A smooth drum that turns a toothed belt through 90° on its way up to the drive pulley of a linear axis. The belt runs with its back on the drum.
- Belt: 25 mm wide, steel cords, not to be bent backwards round less than 40 mm. Its back must run 20 mm from the axle's centre.
- Turns on two ball bearings, 12 x 28 x 8, whose outer rings turn with the drum. They are pressed in from the ends and need a stop behind them.
- Lies in a pocket 30 mm wide, where flanges beside the bearings need about 1.2 mm at each end.
- Belt pull up to 1,000 N, at up to 2 m/s.
- Carton dust, 0 to 40 °C. Two per axis, so 600 a year.

The belt's path sets the diameter at 40 mm, which is also the least its cords allow. At 27 mm wide the drum gives the belt 1 mm on each side and leaves 1.5 mm to each pocket wall for the flanges.

A belt that turns by 90° with 1,000 N in both strands presses with 1,000 × √2 = 1,410 N, or about 700 N a bearing. I put the bearings flush with the ends, as far apart as they go, so a belt that runs to one side tilts the drum least. Between them a rib 11 mm wide with a 24 mm bore is the stop for both outer rings.

The outer rings turn with the load standing still, so they need a tight seat: 27.986 mm for 28. Round them 6 mm of wall is left, plenty in 6061 aluminium, which also keeps the drum light to spin up. It is turned from bar, with 0.5 mm chamfers that lead the bearings in.

The model, in CadQuery:

```python
"""Idler."""

import cadquery as cq

LEAD = 0.5  # lead-in chamfer of bores and shaft ends
BELT_Z = 76  # its back, along the rail
TABLE_Z = 90
IDLER_H = 6
IDLER_D, IDLER_W, IDLER_RIB_BORE = 2 * (TABLE_Z + IDLER_H - BELT_Z), 27, 24  # 40, the least for the back of a belt with high-flex cords
IDLER_BEARING, IDLER_GRIP = (12, 28, 8), 0.014  # 6001, and its interference in the drum

half, rim, seat = IDLER_W / 2, IDLER_D / 2, (IDLER_BEARING[1] - IDLER_GRIP) / 2
upper = [(IDLER_RIB_BORE / 2, half - IDLER_BEARING[2]), (seat, half - IDLER_BEARING[2]), (seat, half - LEAD), (seat + LEAD, half), (rim - LEAD, half), (rim, half - LEAD)]
idler = (
    cq.Workplane("XZ")
    .polyline(upper + [(r, -z) for r, z in reversed(upper)])
    .close()
    .revolve(360, (0, 0), (0, 1))
)

result = idler
```
